Floor of a toy quadcopter. 200,000 yearly. Millimetres: x aft, z from ground, origin amid rotors.

- Frame: joint z 13, rising to 16.5 over x 13–21; sizes may differ 0.22%.
- Hinges (-47, ±42.4), (45, ±40.9), rear 3.5 higher: frame bosses Ø4 to z 13.5, 1.7 screws; frame pegs Ø2 to z 20.1 at (-38.8, ±29.6), (36.8, ±28.1). Arm floors z 13.25–14.3, eyes Ø5.8, turn on this part. Knuckles, radius 4.05, z 17–22, notched 0.85 deep, 1.7 wide, ±114.5° from the arm; hold 14 mN·m open (headings ±120°, ±60°) and folded 128° through abeam.
- Cover bosses Ø4: (-46, ±20.5, 20), (40, ±17.6, 23.5).
- Nose: back x -54.5; lugs (-51.4, ±11.9, 12.5).
- Camera: axis x -61, z 12.3; pins Ø2.4 to y ±9.6, open behind; tilts 90°.
- Battery: 28.3 wide, underside z 3.9, front x -12, enters aft. Plug neck 8.2 wide, x -15.
- Video board 24x20: x -37, z 4.6, needs air. Downward lens Ø4.6: x -20.3.
- Feet Ø8, 2.2 high: (-42, ±15.5), (30, ±13).

Load: 10 N, 33 from hinges.

So many seats in one tray call for moulded ABS, with 1.15 mm walls and ribs for battery and video board.

The hinges lie up to 63 mm from the middle, so a 0.22% mismatch with the frame moves a boss by 0.14 mm. Its seats are slots, 0.3 mm longer than wide, pointing at the middle. Across the slot they stay close, because the detent pushes that way.

Each detent is a leaf moulded in one piece with the stub's floor, 1.3 mm thick at the tip and 3.2 at the root. Its tooth is 60° steep against folding and 25° against unfolding. A window under the leaf lets the mould form it without a slide.

A 1.2 mm bulkhead closes the front. Notches in it pass the nose's lugs and the camera's ribbon, and fingers ahead of it close the slots behind the camera's pins. Slots in the belly cool the video board.

The model, in CadQuery:

```python
"""Lower shell."""

import math
import cadquery as cq

WALL, RIB, DRAFT = 1.0, 1.1, 0.7
SHUT_OFF = 3  # the draft of notches and windows, at whose edges the mould's halves shut on each other
CORNER_R, ROOT_R = 0.6, 0.3  # in the corners between walls, and at the roots of ribs and bosses
PLAY = 0.2
PLAN = [(-76, 24), (-26, 28.5), (-15, 21), (14, 20), (22, 23), (47, 22.5), (54, 17)]
BELLY_Z, KNEE_Z, BELT_Z, EAVE_Z = 2.2, 6.5, 14.5, 28.5
BELLY_INSET, BELLY_WALL = 3.5, 1.15
FLOOR_Z = BELLY_Z + BELLY_WALL
NOSE_FACETS = [((-65, 20, 20.5), 135, -20), ((-50, 0, BELLY_Z), 180, -80)]  # a point, heading, rise: cheek, throat
NOSE_X, TAIL_X = -54.5, PLAN[-1][0]
SEAM_Z, DECK_Z = 13, 23.7  # lower shell to frame, frame to cover
LIFT, RAMP_X = 3.5, (13, 21)  # both seams, and the rear arms, step up by LIFT
TOWERS = [(-46, 20.5, 20), (40, 17.6, 20 + LIFT)]  # the body screws: x, y, and where boss and tower meet
BULKHEAD_Z, BULKHEAD_T, BULKHEAD_W = 16, 1.2, 30  # it spans the shell, and stands so wide above the seam
NOSE_SCREW, LUG_W, LUG_T, LUG_Z = (-51.4, 11.9), 3.6, 2, 12.5  # the nose's two lugs pass through the bulkhead and are screwed down behind it
CAMERA_X = -61
CAMERA_Z = 12.3
CAMERA_H = 8
PIN_D, PIN_Y, RIBBON_W = 2.4, 9.6, 6
BARREL_D = 4.6
BARREL_L = 3
BELLY_CAMERA_X = -20.3
VIDEO_X = -37
VIDEO_Z = 4.6
TABS = [(-22, 23), (4, 18.2)]
BELLY_VENTS = [(VIDEO_X, 5, 3.6, 12, 1.6), (21, 9, 6, 18, 4)]  # x, count, pitch, length, width
STUBS = {"front": [(-27, -9.5), (-3, -7.2), (2, -6), (6, -1.8), (6, 4.2), (3.5, 7), (-27, 9.5)],
         "rear": [(-32, -7), (1, -6.3), (5, -4), (6.2, 1), (4.2, 6), (-1, 9.3), (-22, 14.5)]}
WING_T = 1.2
LEDGE = 0.6
FOLD = 128
HINGE_Z = 13.5
HINGE_POST_D = 5.5
HINGE_BOSS_D = 4
SLOT_PLAY = 0.3  # the frame's seats in the lower shell are slots, so much longer than wide, which take up unequal shrinkage
KNUCKLE_D = 8.2
KNUCKLE_R = KNUCKLE_D / 2 - 0.05  # at its foot
DETENT_ANGLE = 180 - FOLD / 2  # so that two notches serve open and folded arms of either hand
LEAF_R, LEAF_L, LEAF_T, LEAF_Z, LEAF_POST_D = 4.45, 11.8, (1.3, 3.2), (17.2, 22), 5  # the leaf: inner face, length, tip and root, heights, post
NOTCH_W = 1.7
NOTCH_LIP = math.sqrt(KNUCKLE_R ** 2 - (NOTCH_W / 2) ** 2)
TOOTH_H, FLANKS = 0.6, (60, 25)  # degrees from the tangent: steep against folding, and shallow against unfolding, which would dig the tooth in
LEAF_PRELOAD, LEAF_PEG_D = 0.4, 2  # the frame's peg braces the post
ARM = 33
ROTORS = {"front": ((-63.5, 71), 120, 0), "rear": ((61.5, 69.5), 60, LIFT)}  # place, heading of the arm, lift
CORNERS = [("front", 1), ("front", -1), ("rear", 1), ("rear", -1)]
RIM_Z = 14.3
COVER_WALL = 1.05
BATTERY_X = -12
BATTERY_W = 28.3
BATTERY_Z = 3.9
BATTERY_TOP = 16.15
BATTERY_WALL = 1
LID_Z = BATTERY_TOP - BATTERY_WALL
JACK_H = 5
JACK_NECK = 8.2
BAY_W = BATTERY_W + PLAY
RAIL_Z = 9
BAY_WALL_X, BAY_WALL_T = BATTERY_X - 3.5, 1.2
SMALL_SCREW = (1.4, 5)
SMALL_PILOT = 1.1
LARGE_HOLE = 1.9
WELL_D = 3.6
SIDES = (1, -1)


def polar(r, angle, z=0, about=(0, 0)):
    return (about[0] + r * math.cos(math.radians(angle)), about[1] + r * math.sin(math.radians(angle)), z)


def lean(height, draft=DRAFT):
    return abs(height) * math.tan(math.radians(draft))


def both_sides(half):
    return [*half, *((x, -y) for x, y in reversed(half))]


def several(shapes):
    """A workplane that holds all the shapes."""
    return cq.Workplane().newObject(shapes)


def inset(points, by):
    """The polygon with its edges moved inwards, all alike or each by its own amount."""
    edges = list(zip(points, points[1:] + points[:1]))
    turn = math.copysign(1, sum(a[0] * b[1] - b[0] * a[1] for a, b in edges))
    lines = []
    for (a, b), d in zip(edges, by if isinstance(by, list) else [by] * len(points)):
        n = cq.Vector(a[1] - b[1], b[0] - a[0]).normalized() * turn
        lines.append((n.x, n.y, n.x * a[0] + n.y * a[1] + d))
    return [((c * e - f * b) / (a * e - d * b), (a * f - d * c) / (a * e - d * b)) for (a, b, c), (d, e, f) in zip(lines[-1:] + lines, lines)]


def faceted(points, levels):
    """A solid of flat facets through the polygon, as inset at each level (z, inset)."""
    rings = [[(x, y, z) for x, y in inset(points, by)] for z, by in levels]
    sides = [[a[i - 1], a[i], b[i], b[i - 1]] for a, b in zip(rings, rings[1:]) for i in range(len(points))]
    faces = [cq.Face.makeFromWires(cq.Wire.makePolygon(corners, close=True)) for corners in [rings[0], *sides, rings[-1]]]
    return cq.Solid.makeSolid(cq.Shell.makeShell(faces))


def prism(points, z0, z1, draft=DRAFT):
    """The polygon at z0, widening by its draft towards z1."""
    return faceted(points, [(z0, 0), (z1, -lean(z1 - z0, draft))])


def bar(x0, x1, y0, y1, z0, z1, draft=DRAFT):
    """A rib or pocket: the rectangle at z0, widening by its draft towards z1."""
    return prism([(x0, y0), (x1, y0), (x1, y1), (x0, y1)], z0, z1, draft)


def post(x, y, z0, z1, d, draft=DRAFT):
    """A boss or bore: d across at z0, widening by its draft towards z1."""
    foot, way, height = cq.Vector(x, y, z0), cq.Vector(0, 0, math.copysign(1, z1 - z0)), abs(z1 - z0)
    if draft:
        return cq.Solid.makeCone(d / 2, d / 2 + lean(height, draft), height, foot, way)
    return cq.Solid.makeCylinder(d / 2, height, foot, way)


def bore(x, y, z0, z1, d, lead=0.2):
    """A seat from its mouth at z0 to z1, with a lead-in."""
    return post(x, y, z0, z1, d, 0).fuse(post(x, y, z0 + math.copysign(lead, z1 - z0), z0, d, 45))


def pilot(x, y, z0, z1, d):
    """A tapping screw's hole from its mouth at z0 to z1, d across half way down."""
    return post(x, y, z1, z0, d - lean(z1 - z0)).fuse(post(x, y, z0 + math.copysign(0.2, z1 - z0), z0, d, 45))


def rooted(rib, z):
    """A rib or boss that stands on the level face at z, with a fillet round its root."""
    ground = cq.Workplane(origin=(0, 0, z)).rect(200, 200).extrude(-30)
    root = cq.selectors.BoxSelector((-99, -99, z - 0.05), (99, 99, z + 0.05), boundingbox=True)
    return ground.union(rib).edges(root).fillet(ROOT_R).cut(ground)


def under(z):
    """All that lies below a seam which steps up by LIFT towards the tail."""
    points = [(-120, -40), (-120, z), (RAMP_X[0], z), (RAMP_X[1], z + LIFT), (120, z + LIFT), (120, -40)]
    return cq.Workplane("XZ", origin=(0, 100, 0)).polyline(points).close().extrude(200)


def hinge(end, side):
    """The frame of an open arm."""
    rotor, heading, lift = ROTORS[end]
    x, y, _ = polar(-ARM, heading, 0, rotor)
    return cq.Location((x, side * y, lift), (0, 0, 1), side * heading)


def hand(end, side):
    """1 where the arm folds clockwise and the propeller turns anticlockwise, else -1."""
    return side if end == "front" else -side


def stub_outline(end, side):
    return [(u, hand(end, side) * v) for u, v in STUBS[end]]


def below_ledge(end):
    """The inset of each edge of a stub's floor; the leading edge of a front one lies LEDGE further out."""
    return [-LEDGE * (end == "front" and k == len(STUBS[end]) - 2) for k in range(len(STUBS[end]))]


def detent(end, side):
    """The frame of a detent: x points from the hinge to the leaf's tooth."""
    return hinge(end, side) * cq.Location((0, 0, 0), (0, 0, 1), hand(end, side) * DETENT_ANGLE)


def hull(wall=0.0):
    """The skin of the body up to its eaves, or the room that a wall leaves inside it."""
    levels = [(BELLY_Z + wall, BELLY_INSET + wall / 2), (KNEE_Z + 0.35 * wall, 0.25 + wall), (BELT_Z, wall), (EAVE_Z - 0.35 * wall, 0.35 + wall)]
    body = cq.Workplane(obj=faceted(both_sides(PLAN), levels))
    for (x, y, z), heading, rise in NOSE_FACETS:
        for side in SIDES if y else (1,):
            out = cq.Vector(polar(math.cos(math.radians(rise)), side * heading, math.sin(math.radians(rise))))
            facet = cq.Plane(cq.Vector(x, side * y, z) - out * wall, cq.Vector(polar(1, side * heading + 90)), out)
            body = body.cut(cq.Workplane(facet).rect(200, 200).extrude(100))
    return body


def wells():
    """The pockets in which the heads of the body and hinge screws lie."""
    deep = [post(x, side * y, z - WALL, 0, WELL_D, 0.55) for x, y, z in TOWERS for side in SIDES]
    return deep + [post(0, 0, HINGE_Z - WALL, SEAM_Z - 2, WELL_D).moved(hinge(*corner)) for corner in CORNERS]


def shell_front():
    return bar(-90, NOSE_X, -35, 35, BULKHEAD_Z + 0.5, 0)


def battery_mouth():
    return bar(TAIL_X - 4.4, TAIL_X + 5, -BAY_W / 2, BAY_W / 2, FLOOR_Z + 0.2, DECK_Z, SHUT_OFF)


def flank(r, angle):
    """How far from a notch's middle a flank through its lip lies at radius r."""
    return NOTCH_W / 2 + (r - NOTCH_LIP) / math.tan(math.radians(angle))


def leaf_outline(end, side):
    """A detent's leaf, tapering to its tooth. It is drawn unbent, LEAF_PRELOAD into its notch."""
    (tip, root), (steep, shallow), crest = LEAF_T, FLANKS, KNUCKLE_R - TOOTH_H
    tooth = [(r - LEAF_PRELOAD, way * flank(r, angle)) for r, way, angle in ((LEAF_R + LEAF_PRELOAD, 1, steep), (crest, 1, steep), (crest, -1, shallow), (KNUCKLE_R, -1, shallow))]
    points = [(LEAF_R, LEAF_L + 1.5), *tooth, (LEAF_R + 0.3, tooth[-1][1]), (LEAF_R + tip, 0), (LEAF_R + root, LEAF_L + 1.5)]
    return [(x, hand(end, side) * y) for x, y in points]


def leaf(end, side):
    """The leaf, with a lead-in on its tooth for the arm that is set on from above."""
    lead_in = post(0, 0, LEAF_Z[1] - 0.7, LEAF_Z[1] + 0.1, 2 * (KNUCKLE_R - TOOTH_H - LEAF_PRELOAD), 50)
    return prism(leaf_outline(end, side), *LEAF_Z, -DRAFT).cut(lead_in).moved(detent(end, side))


def leaf_root(end, side):
    return detent(end, side) * cq.Location((LEAF_R + LEAF_T[1] / 2, hand(end, side) * (LEAF_L + LEAF_POST_D / 2 - 0.3), 0))


def leaf_post(end, side):
    return post(0, 0, LEAF_Z[1], SEAM_Z - WING_T, LEAF_POST_D).moved(leaf_root(end, side))


def leaf_window(end, side):
    """The room under a leaf, and the hole in the stub's floor through which it is moulded."""
    return prism(leaf_outline(end, side), LEAF_Z[0], SEAM_Z - 2, SHUT_OFF).moved(detent(end, side)).cut(leaf_post(end, side))


def bulkhead_notches():
    """The camera's ribbon passes through the middle one and the nose's lugs through two more; the outer two leave the headlights free."""
    notches = [bar(CAMERA_X + CAMERA_H / 2 - 1, NOSE_X + 3, -RIBBON_W / 2, RIBBON_W / 2, CAMERA_Z - 2, BULKHEAD_Z + 1, SHUT_OFF)]
    for side in SIDES:
        y, half = side * NOSE_SCREW[1], (LUG_W + PLAY) / 2
        notches += [bar(NOSE_X - 1, NOSE_X + BULKHEAD_T + 0.15, y - half, y + half, LUG_Z - 0.2, BULKHEAD_Z + 1, SHUT_OFF),
                    bar(-95, NOSE_X + 3, side * BULKHEAD_W / 2, side * 40, BULKHEAD_Z + 1, SEAM_Z, -SHUT_OFF)]
    return notches


def radial_slot(place, z0, z1, width, draft=0):
    """A slot that points at the middle of the body: width across at z0, widening by its draft towards z1."""
    x, y, lift = place.toTuple()[0]
    plane = cq.Plane(cq.Vector(x, y, z0 + lift), cq.Vector(x, y, 0), cq.Vector(0, 0, z1 - z0))
    return cq.Workplane(plane).slot2D(SLOT_PLAY + width, width).extrude(abs(z1 - z0), taper=-draft).val()


def frame_seats(end, side):
    """The slots for a hinge's boss and screw and for the peg beside them, with lead-ins. They hold closely across, the way the detent pushes."""
    collar, socket, width = hinge(end, side), leaf_root(end, side), HINGE_BOSS_D + PLAY / 2
    return [radial_slot(collar, HINGE_Z, RIM_Z, width), radial_slot(collar, RIM_Z - 0.1, RIM_Z, width, 45), radial_slot(collar, HINGE_Z - 2, HINGE_Z + 1, LARGE_HOLE),
            radial_slot(socket, HINGE_Z + 1, LEAF_Z[1], LEAF_PEG_D - lean(LEAF_Z[1] - HINGE_Z - 1), DRAFT), radial_slot(socket, LEAF_Z[1] - 0.2, LEAF_Z[1], LEAF_PEG_D, 45)]


def shell_room():
    """The room behind the bulkhead, rounded along the floor and up the bulkhead."""
    room = hull(BELLY_WALL).intersect(bar(NOSE_X + BULKHEAD_T, 90, -50, 50, BULKHEAD_Z + 2, 0, -DRAFT))

    def rounded(edge):
        middle = edge.Center()
        return middle.z < FLOOR_Z + 1 or (middle.x < NOSE_X + 3 and middle.z < BULKHEAD_Z + 1)

    return room.edges().filter(rounded).fillet(CORNER_R)


front = NOSE_X + lean(BULKHEAD_Z)
middle_skin = hull(WALL / 2)  # ribs end half way into the wall

shell = hull().intersect(under(SEAM_Z))
shell = shell.union(several([prism(inset(stub_outline(end, side), below_ledge(end)), SEAM_Z - WING_T, SEAM_Z, 0).moved(hinge(end, side)) for end, side in CORNERS]))
low, high = [cq.selectors.BoxSelector((-60, -30, z - 0.1), (60, 30, z + 0.1), boundingbox=True) for z in (SEAM_Z - WING_T, SEAM_Z - WING_T + LIFT)]
shell = shell.edges(low + high).fillet(CORNER_R)  # under the stubs' floors, along the hull
shell = shell.union(bar(NOSE_X - 1, NOSE_X + BULKHEAD_T + 0.1, -BULKHEAD_W / 2 - 1, BULKHEAD_W / 2 + 1, BULKHEAD_Z, SEAM_Z))  # the bulkhead's top
shell = shell.cut(shell_room())

inside = [bar(BAY_WALL_X, BAY_WALL_X + BAY_WALL_T - 0.2, -7, 7, LID_Z - 0.5, 0),  # takes the push and pull on the battery plug
          post(BELLY_CAMERA_X, 0, FLOOR_Z + BARREL_L, 0, BARREL_D + 2.3)]
for side in SIDES:
    inside += [bar(BATTERY_X - 1.3, TAIL_X, side * (BAY_W / 2 + 0.02), side * (BAY_W / 2 + 0.02 + WALL), RAIL_Z, 0),  # battery rail, stop and skid
               bar(BATTERY_X - 1.25, BATTERY_X - 0.15, side * 9, side * (BAY_W / 2 + 0.5), KNEE_Z - 0.8, 0),
               bar(BATTERY_X, TAIL_X - 4.5, side * 9.5, side * 10.5, BATTERY_Z, BELLY_Z),
               bar(BAY_WALL_X - 3, BAY_WALL_X + 0.5, side * 5.3, side * (5.3 + RIB), LID_Z - JACK_H + 1, 0),  # braces the plug's wall
               bar(VIDEO_X - 11, VIDEO_X + 11, side * 8, side * 9, VIDEO_Z, 0),
               post(NOSE_SCREW[0], side * NOSE_SCREW[1], LUG_Z, 0, 3.2), bar(NOSE_X + 0.5, NOSE_SCREW[0], side * NOSE_SCREW[1] - 1.2, side * NOSE_SCREW[1] + 1.2, LUG_Z - 0.2, 0)]
    for x, y, z in TOWERS:
        inside += [post(x, side * y, z, 0, WELL_D + 1.9, 0.55), bar(x - RIB / 2, x + RIB / 2, side * y, side * 30, SEAM_Z - 0.5, 0)]
for rib in inside:
    shell = shell.union(rooted(rib, FLOOR_Z).intersect(middle_skin))

for x, y in TABS:  # tabs that locate the frame
    for side in SIDES:
        tab = bar(x - RIB / 2, x + RIB / 2, side * y, side * 30, SEAM_Z + 1.5, 0)
        shell = shell.union(hull(WALL + 0.1).intersect(tab))
        shell = shell.union(middle_skin.intersect(tab).intersect(under(SEAM_Z - 0.2)))
shell = shell.cut(shell_front())

for side in SIDES:  # fingers that close the slots of the camera's pins, the camera's stops, and the pilots for the nose's lugs
    shell = shell.union(bar(CAMERA_X + PIN_D / 2 + PLAY, front + 0.3, side * (PIN_Y - 1.05), side * (PIN_Y + 0.15), KNEE_Z + 0.5, BULKHEAD_Z))
    shell = shell.union(bar(CAMERA_X + CAMERA_H / 2 + 0.09, front + 0.3, side * 1.2, side * 2.4, 4.5, CAMERA_Z))
    shell = shell.cut(several([pilot(NOSE_SCREW[0], side * NOSE_SCREW[1], LUG_Z, LUG_Z + LUG_T - SMALL_SCREW[1] - 0.6, SMALL_PILOT)]))
shell = shell.cut(several(bulkhead_notches()))
half = (JACK_NECK + PLAY) / 2
shell = shell.cut(several([bar(BAY_WALL_X - 1, BAY_WALL_X + 2, -half, half, LID_Z - JACK_H + 0.6, BULKHEAD_Z),
                           bar(BAY_WALL_X - 0.5, BAY_WALL_X + 1.5, -half, half, LID_Z - 1.3, LID_Z, 30)]))
shell = shell.cut(battery_mouth())

for corner in CORNERS:  # the collar that locates the frame's boss, and the ring on which the arm turns
    collar = post(0, 0, RIM_Z, SEAM_Z - 0.5, HINGE_POST_D - 0.05)
    ring = post(0, 0, RIM_Z - COVER_WALL - 0.05, SEAM_Z - 0.5, KNUCKLE_D - 0.6)
    shell = shell.union(several([collar.moved(hinge(*corner)), ring.moved(hinge(*corner))]))
for corner in CORNERS:
    shell = shell.cut(several([leaf_window(*corner)]))
    shell = shell.union(several([leaf_post(*corner), leaf(*corner)]))
    shell = shell.cut(several(frame_seats(*corner)))
shell = shell.cut(several(wells()))
shell = shell.cut(several([post(x, side * y, z - 2, z + 1, LARGE_HOLE, 0) for x, y, z in TOWERS for side in SIDES]))
shell = shell.cut(several([bore(BELLY_CAMERA_X, 0, FLOOR_Z + BARREL_L, FLOOR_Z, BARREL_D + PLAY)]))

# cooling slots under video board and battery, and the downward camera's window
for x, count, pitch, length, width in BELLY_VENTS:
    shell = shell.cut(cq.Workplane().center(x, 0).rarray(pitch, 1, count, 1).slot2D(length, width, 90).extrude(FLOOR_Z + 0.1))
shell = shell.cut(cq.Workplane().center(BELLY_CAMERA_X, 0).circle(BARREL_D / 2 - 0.7).extrude(FLOOR_Z + 0.1))

result = shell
```
